- Closes the encoder room at the back of a servomotor, and comes off for service.
- Datum: joint face with the rear casting, rearward positive.
- The rear casting offers a 78 mm bore, 7 mm deep, and M4 threads 32.3 mm to each side and 40.8 mm above and below the axis.
- The casting's rear face, whose outline the cover follows, is 110 mm wide across the middle. Above and below, its flanks start 44 mm to each side and 26 mm from the axis and lean in at 21°. Its top and bottom are arched with a radius of 100 mm, 52.3 mm from the axis at the crown.
- The encoder, 37 mm in diameter, reaches 12.2 mm behind the joint with its plug. Its leads come from the front, 33 mm above the axis, and bend down into the plug.
- A cable may run rearward above the cover, so stay below 65 mm over the axis. Behind the joint there are 47 mm.
- Coolant splash, IP65. No load but handling.
- 10,000 a year.

The cover is a thin shell with a sealed, centred joint, needed 10,000 times a year: a die casting in A380, drawn along the axis.

A 5 mm plate carries the four 4.5 mm screw holes. Across it runs a raised band with 3 mm walls, 21 mm high. That leaves about 18 mm of depth inside, over 5 mm more than the encoder's plug needs. The band's rear face is slightly domed.

The spigot is turned to 78 mm less 0.08 mm of slip, 6.5 mm long. Its groove squeezes a 2 mm O-ring by 20%. Its 70.8 mm bore leaves room for the leads at 33 mm. Pockets in the band's ends, outside the spigot, keep thick metal out of the casting.

The O-ring holds the cover in place even without screws. Two opposite notches, 1.5 mm deep in the joint face, therefore let a screwdriver lever it off.

The part in FreeCAD (millimetres):

```python
"""Cover. z is 0 at the joint face and positive toward the front, so the brief's rearward distances are negative here; y is up."""

import math
import FreeCAD as App
import Part
from FreeCAD import Vector

STOCK = 0.5  # on the machined faces of the castings
DRAFT = 1.5  # degrees
SLIP = 0.08  # comes off a spigot's diameter
LEAD_IN = 0.5
BODY = 116
HALF = BODY / 2
FLANK_ANGLE = 21
EDGE_R = 2
SPIGOT_LENGTH = 6.5
GROOVE_FROM = 1.8
GROOVE_WIDTH = 2.7
GROOVE_DEPTH = 1.6
REAR_HALF = 55
REAR_SIDE_FLAT = 24.7
REAR_TOP_FLAT = 32
SEAT_CROWN, SEAT_R = 52.3, 100  # the arched top and bottom of the cover's seat
WELL_D = 78
COVER_PLATE, COVER_HEIGHT, COVER_WALL, COVER_BORE = 5, 21, 3, 70.8
BAND_CROWN, BAND_REAR_CROWN, BAND_REAR_HALF, BAND_KNEE, DOME_R = 30.8, 26.2, 38, 3, 300
COVER_SCREW_X = 32.3
COVER_SCREW_Y = 40.8
COVER_HOLE = 4.5
PRY_NOTCH, PRY_DEPTH = [(16, 46), (24, 46), (24, 55), (16, 55)], 1.5  # two opposite notches in the joint face, to lever the cover off


def tan(degrees):
    return math.tan(math.radians(degrees))


def polar(radius, degrees):
    return radius * math.cos(math.radians(degrees)), radius * math.sin(math.radians(degrees))


def corners(x, y):
    return [(x, y), (-x, y), (-x, -y), (x, -y)]


def line(a, b):
    return Part.LineSegment(a, b).toShape()


def arc(a, b, c):
    return Part.Arc(a, b, c).toShape()


def outline(rows):
    """A closed wire through corners (x, y) or (x, y, radius)."""
    points = [Vector(row[0], row[1], 0) for row in rows]
    bends = []
    for i, row in enumerate(rows):
        corner = points[i]
        if len(row) < 3:
            bends.append((corner,))
            continue
        radius = row[2]
        back = (points[i - 1] - corner).normalize()
        onward = (points[(i + 1) % len(rows)] - corner).normalize()
        half_angle = back.getAngle(onward) / 2
        reach = radius / math.tan(half_angle)
        middle = corner + (back + onward).normalize() * (radius / math.sin(half_angle) - radius)
        bends.append((corner + back * reach, middle, corner + onward * reach))
    edges = []
    for bend, following in zip(bends, bends[1:] + bends[:1]):
        if len(bend) == 3:
            edges.append(arc(*bend))
        edges.append(line(bend[-1], following[0]))
    return Part.Wire(edges)


def tapered(*sections):
    """A solid with straight sides through sections."""
    return Part.makeLoft(list(sections), True, True)


def pocket(rows, depth, radius):
    """A drafted core with a rectangular outline, from the cast face down."""
    (x0, y0), (x1, y1) = rows[0], rows[2]

    def section(z, inset):
        r = radius - inset
        left, right, bottom, top = x0 + inset, x1 - inset, y0 + inset, y1 - inset
        wire = outline([(left, bottom, r), (right, bottom, r), (right, top, r), (left, top, r)])
        return wire.translated(Vector(0, 0, z))

    core = tapered(section(STOCK, 0), section(-depth, (depth + STOCK) * tan(DRAFT)))
    floor = min(core.Faces, key=lambda face: face.CenterOfMass.z)
    return core.makeFillet(0.6, floor.Edges)


def spigot_section(d):
    """(r, distance from the joint) along a spigot with its O-ring groove and lead-in."""
    r, floor = (d - SLIP) / 2, d / 2 - GROOVE_DEPTH
    return [(r, 0), (r, GROOVE_FROM), (floor, GROOVE_FROM), (floor, GROOVE_FROM + GROOVE_WIDTH), (r, GROOVE_FROM + GROOVE_WIDTH), (r, SPIGOT_LENGTH - LEAD_IN), (r - LEAD_IN, SPIGOT_LENGTH)]


COVER_SCREWS = corners(COVER_SCREW_X, COVER_SCREW_Y)


def band_section(z, half, side_flat, crown):
    a, b, c, d = [Vector(x, y, z) for x, y in corners(half, side_flat)]
    return Part.Wire([arc(a, Vector(0, crown, z), b), line(b, c), arc(c, Vector(0, -crown, z), d), line(d, a)])


def band(wall):
    """The raised band across the cover, or, with a wall, the room inside it."""
    low, slope = -COVER_HEIGHT - 1, (REAR_HALF - BAND_REAR_HALF) / (COVER_HEIGHT - BAND_KNEE)
    half, rear_half = REAR_HALF - wall * 1.4, BAND_REAR_HALF - wall * 1.4 - slope
    solid = tapered(
        band_section(STOCK, HALF, REAR_SIDE_FLAT - 0.7 - wall, BAND_CROWN - wall),
        band_section(low, HALF, REAR_SIDE_FLAT - 2.4 - wall, BAND_REAR_CROWN - wall),
    )
    profile = outline([(half, 1), (half - 0.3, -BAND_KNEE, 5), (rear_half, low), (-rear_half, low), (0.3 - half, -BAND_KNEE, 5), (-half, 1)])
    profile = profile.rotated(Vector(0, 0, 0), Vector(1, 0, 0), 90).translated(Vector(0, HALF, 0))
    solid = solid.common(Part.Face(profile).extrude(Vector(0, -BODY, 0)))
    dome = Part.makeSphere(DOME_R - wall)
    # the sphere's seam and poles stay clear of the crown
    dome.Placement = App.Placement(
        Vector(0, 0, DOME_R - COVER_HEIGHT),
        App.Rotation(Vector(1, 0, 0), 90) * App.Rotation(Vector(0, 1, 0), -90),
    )
    solid = solid.common(dome).removeSplitter()
    crown = min(solid.Faces, key=lambda face: face.CenterOfMass.z).Edges
    ridges = [edge for edge in solid.Edges if abs(edge.CenterOfMass.x) > 30 and abs(edge.CenterOfMass.y) > 15 and edge.BoundBox.ZLength > 0.1]
    return solid.makeFillet(2.4, crown + ridges)


def plate_section(z, less):
    """The cover's plate, between the flanks and the arches of its seat."""
    seat_r = SEAT_R - less
    seat_centre = Vector(0, SEAT_CROWN - SEAT_R, 0)
    top = Vector(REAR_TOP_FLAT - less, HALF, 0)
    knee = Vector(top.x + (HALF - 22) * tan(FLANK_ANGLE), 22, 0)
    # the round between flank and arch
    nx, ny = polar(1, FLANK_ANGLE)
    normal, along = Vector(nx, ny, 0), Vector(-ny, nx, 0)
    across = (top - seat_centre).dot(normal) - EDGE_R
    centre = seat_centre + normal * across + along * math.sqrt((seat_r - EDGE_R) ** 2 - across ** 2)
    outward = (centre - seat_centre).normalize()
    quarter = [knee, centre + normal * EDGE_R, centre + (normal + outward).normalize() * EDGE_R, seat_centre + outward * seat_r]
    edges = []
    for side in (1, -1):
        a, b, c, d = [Vector(side * p.x, side * p.y, z) for p in quarter]
        e, f, g, h = [Vector(-side * p.x, side * p.y, z) for p in quarter]
        edges += [
            line(Vector(a.x, -a.y, z), a),
            line(a, b),
            arc(b, c, d),
            arc(d, Vector(0, side * (SEAT_CROWN - less), z), h),
            arc(h, g, f),
            line(f, e),
        ]
    return Part.Wire(edges)


def cover_cores():
    """The room for the encoder inside the spigot, and a pocket in each end of the band outside it"""
    low, tip, inner, outer = -COVER_HEIGHT - 1, SPIGOT_LENGTH + STOCK, COVER_BORE / 2, WELL_D / 2 + STOCK + 0.2
    inside = band(COVER_WALL)
    bore = Part.makeCone(inner - 0.3, inner, tip + 2, Vector(0, 0, -2))
    bore = bore.makeFillet(0.8, [edge for edge in bore.Edges if edge.CenterOfMass.z < -1.99])
    room = inside.common(Part.makeCone(inner - 1.5, inner - 0.5, tip - low, Vector(0, 0, low)))
    room = room.fuse(bore).removeSplitter()
    ends = inside.cut(Part.makeCone(outer + 0.6, outer, STOCK - low, Vector(0, 0, low)))
    return [room, *ends.Solids]


def pry_notches():
    notch = pocket(PRY_NOTCH, PRY_DEPTH, 1)
    return [notch, notch.rotated(Vector(0, 0, 0), Vector(0, 0, 1), 180)]


def cover_casting():
    spigot = WELL_D / 2 + STOCK
    cover = tapered(plate_section(STOCK, 0), plate_section(-COVER_PLATE, 0.2))
    rear = min(cover.Faces, key=lambda face: face.CenterOfMass.z)
    cover = cover.makeFillet(1, rear.Edges)
    cover = cover.fuse(band(0)).removeSplitter()
    at_plate = [edge for edge in cover.Edges if abs(edge.CenterOfMass.z + COVER_PLATE) < 0.01 and abs(edge.CenterOfMass.x) < 1 and 20 < abs(edge.CenterOfMass.y) < 40]
    cover = cover.makeFillet(2, at_plate)
    cover = cover.fuse(Part.makeCone(spigot + 0.1, spigot - 0.1, SPIGOT_LENGTH, Vector(0, 0, STOCK))).removeSplitter()
    return cover.cut(cover_cores() + pry_notches()).removeSplitter()


COVER_SPIGOT = spigot_section(WELL_D)

cover = cover_casting()
machined = [(BODY * 0.6, 0), *COVER_SPIGOT, (33, SPIGOT_LENGTH), (33, 9), (BODY * 0.6, 9), (BODY * 0.6, 0)]
machined = Part.Face(Part.makePolygon([Vector(r, 0, z) for r, z in machined]))
cover = cover.cut(machined.revolve(Vector(0, 0, 0), Vector(0, 0, 1), 360))
holes = [Part.makeCylinder(COVER_HOLE / 2, 40, Vector(x, y, -30)) for x, y in COVER_SCREWS]
cover = cover.cut(holes).removeSplitter()

result = cover
Part.show(result)
```
